At the upper end of a toy's battery box, one contact must join two AA cells in series, touching the plus pole of one and carrying the minus spring of the other. Measured from the box's floor and the middle between the cells, the cell axes are 7.4 mm up and 7.5 mm to either side; under each a slot, 3.2 × 1 mm, passes the 1.4 mm floor against the end wall, and two moulded shoulders beside the plus pole stand 6.4 mm apart, 1 mm off the end wall and 10 mm high, to keep off a reversed cell. The spring is 4.8 mm across, is soldered on and presses with about 4 N; the current peaks at about 1.4 A, the box is 30 mm wide and open 15 mm above its floor, and 200,000 a year are wanted.

Flat strip suits a piece that only has to lie against a wall and conduct, and at this volume a stamping die pays. I choose 0.4 mm brass C260: it bends without cracking, and nickel plating keeps it bright and takes solder.

Each cell gets a plate 6 mm wide, which fits between the shoulders with 0.2 mm a side. The shoulders stand 1 mm off the wall and the strip takes 0.4 mm, so the plus plate lies 0.6 mm behind them. A pip reaches it, a flat minus end doesn't.

The link between the plates must clear the shoulders, so it runs over them: 2.7 mm wide, starting 10.3 mm above the floor. Its section is 1.08 mm², or 1.3 A/mm² at the peak, which is cool. The piece is 21 mm wide and 13 mm high.

Under each plate a 3 mm tab goes through its slot and is bent over behind the floor at assembly. No screws or glue are needed. Corners are rounded to 0.3 mm, save the tabs' tips, which the model leaves square; the die must round them too, so that they find their slots. At the tabs' roots 0.3 mm would be too much: a slot leaves only 0.1 mm a side, so the plates would ride on its edges, about 0.08 mm above the floor. These four radii are therefore 0.1 mm: they end at the slot's edges, and the plates stand on the floor.

The model, in CadQuery:

```python
"""Bridge contact."""

import math
import cadquery as cq

WALL = 1.4
CELL_X = 7.5
STRIP = 0.4
PLATE_WIDE = 6
PLATE_HIGH = 13
BRIDGE_WIDE = 2.7
TAB_WIDE = 3
TAB_BENT = 3
CONTACT_CORNER = 0.3
ROOT_CORNER = 0.1  # at the tabs' roots: no more than a slot leaves at each side


def contact_outline(cells, tab_long):
    """A contact in the flat: a plate at the end of each cell, with a tab under it, and a bridge between two plates."""
    half, tab, bridge = PLATE_WIDE / 2, TAB_WIDE / 2, PLATE_HIGH - BRIDGE_WIDE
    plates = [(x + dx, y) for x in cells for dx, y in ((-half, bridge), (-half, 0), (-tab, 0), (-tab, -tab_long), (tab, -tab_long), (tab, 0), (half, 0), (half, bridge))]
    return [*plates[1:-1], (cells[-1] + half, PLATE_HIGH), (cells[0] - half, PLATE_HIGH)]


TAB_FLAT = WALL + math.pi / 2 * 1.5 * STRIP + TAB_BENT - STRIP
cells = (-CELL_X, CELL_X)
bent = True

root = WALL - STRIP + 0.02
at_root = lambda corner: abs(corner.y) < 0.01 and abs(abs(corner.x) - CELL_X) < TAB_WIDE / 2 + 0.01
plate = (
    cq.Workplane("XY")
    .polyline(contact_outline(cells, root if bent else TAB_FLAT))
    .close()
    .extrude(STRIP)
    .edges("|Z")
    .filter(lambda edge: (not bent or edge.Center().y > -root / 2) and not at_root(edge.Center()))
    .fillet(CONTACT_CORNER)
    .edges("|Z")
    .filter(lambda edge: at_root(edge.Center()))
    .fillet(ROOT_CORNER)
)

diagonal = math.sqrt(0.5)
top = 2 * STRIP + TAB_FLAT - root - math.pi / 2 * 1.5 * STRIP
for x in cells if bent else ():
    tab = (
        cq.Workplane("YZ", origin=(x, 0, 0))
        .moveTo(-root, 0)
        .threePointArc(
            (-root - 2 * STRIP * diagonal, 2 * STRIP * (1 - diagonal)),
            (-root - 2 * STRIP, 2 * STRIP),
        )
        .lineTo(-root - 2 * STRIP, top)
        .lineTo(-root - STRIP, top)
        .lineTo(-root - STRIP, 2 * STRIP)
        .threePointArc(
            (-root - STRIP * diagonal, STRIP * (2 - diagonal)),
            (-root, STRIP),
        )
        .close()
        .extrude(TAB_WIDE / 2, both=True)
    )
    plate = plate.union(tab)

result = plate
```
